One end of a winch drum turns on a ball bearing that is already pressed into the drum. We need the fixed axle for it, put in from outside after the side plate is on, by hand, because a press force would go through the balls.

Measure from the plate's outer face, inward. The plate is 4 mm thick with a 16.2 mm bore and has three M4 threads on a 17 mm radius. The bearing's near face is at 13.5 mm; it is 8 mm wide with a 12 mm bore. Outside the plate there is plenty of room. The bearing brings 200 N across the axle, which doesn't turn. The winch works in rain and dust, and gets serviced in the field. 2,000 a year.

It is one turned piece in 303 stainless: rustproof without plating that would upset the fit, and easy to cut in these numbers.

The seat is 11.98 mm, so the greased axle slides into the bearing's inner ring. That suits the load, because this ring stands still under it. A short chamfer leads it in. Behind the seat a 16 mm shank fills the plate's bore, which centres the drum, and its shoulder meets the bearing at 13.5 mm.

A flange 44 mm across and 4 mm thick stays outside and takes the three M4 screws, with room for their heads inside its rim. Undo them and the axle pulls straight out.

Strength is no issue. At the plate's outer face 200 N × 17.5 mm = 3.5 N m, on a 16 mm shank, makes 9 MPa. The bearing and the bore set the diameters.

The part in build123d (millimetres):

```python
"""Drum axle."""

from collections import namedtuple
from math import cos, radians, sin
from build123d import *

CUT = Mode.SUBTRACT
UP = (Align.CENTER, Align.CENTER, Align.MIN)
Z = Vector(0, 0, 1)
CLEAR = {2.9: 3.2, 3: 3.4, 3.5: 3.9, 4: 4.5, 4.2: 4.6, 5: 5.5, 6: 6.6, 8: 9}
BEAM_W = 54
BEAM_WALL = 3
WINCH_IN = (BEAM_W - BEAM_WALL) / 2
WINCH_T = 4
AXLE_BEARING, AXLE_PILOT, AXLE_SCREW_R = (12, 28, 8), 16, 17        # 6001
Bore = namedtuple("Bore", "at along d depth tap thread ream sink", defaults=(0, 0, False, 0))


def plain(at, along, d, depth, ream=False, sink=0):
    return Bore(Vector(at), Vector(along), d, depth, ream=ream, sink=sink)


def drill(bores):
    """Cuts the holes of a table from the piece in hand."""
    for d, depth in sorted({(b.d, b.depth) for b in bores} | {(b.tap, b.thread) for b in bores if b.tap}):
        with Locations(*[Plane(b.at, z_dir=b.along) for b in bores if (d, depth) in ((b.d, b.depth), (b.tap, b.thread))]):
            Cylinder(d / 2, depth, align=UP, mode=CUT)
    for b in (b for b in bores if b.sink):
        with Locations(Plane(b.at, z_dir=b.along)):
            Cone(b.sink / 2, b.d / 2, (b.sink - b.d) / 2, align=UP, mode=CUT)


def turned(profile, mode=Mode.ADD):
    """Revolves an outline of (radius, z) about the z axis; a corner's third number is its radius."""
    with BuildSketch(Plane.XZ) as outline:
        Polygon(*[corner[:2] for corner in profile], align=None)
        for corner in (c for c in profile if len(c) > 2):
            fillet(outline.vertices().sort_by_distance(corner[:2])[0], corner[2])
    if outline.sketch.faces()[0].normal_at().Y > 0:
        return revolve(-outline.sketch.faces()[0], Axis.Z, mode=mode)
    return revolve(outline.sketch, Axis.Z, mode=mode)


def circle_of(radius, count, start=0):
    return [polar(radius, start + 360 * k / count) for k in range(count)]


def polar(radius, angle):
    return radius * cos(radians(angle)), radius * sin(radians(angle))


DRUM_HALF = 16
AXLE_SEAT = AXLE_BEARING[0] - 0.02
AXLE_FLANGE = (44, 4)
AXLE_SHOULDER = WINCH_T + WINCH_IN - DRUM_HALF
AXLE_PROFILE = [(AXLE_SEAT / 2 - 0.5, AXLE_SHOULDER + AXLE_BEARING[2]), (AXLE_SEAT / 2, AXLE_SHOULDER + AXLE_BEARING[2] - 0.5), (AXLE_SEAT / 2, AXLE_SHOULDER),
                (AXLE_PILOT / 2, AXLE_SHOULDER), (AXLE_PILOT / 2, 0), (AXLE_FLANGE[0] / 2, 0), (AXLE_FLANGE[0] / 2, -AXLE_FLANGE[1])]
AXLE_HOLES = [plain((x, y, 0), -Z, CLEAR[4], AXLE_FLANGE[1]) for x, y in circle_of(AXLE_SCREW_R, 3, 90)]

with BuildPart() as axle:
    turned([(0, AXLE_PROFILE[0][1]), *AXLE_PROFILE, (0, -AXLE_FLANGE[1])])
    drill(AXLE_HOLES)

result = axle.part
```
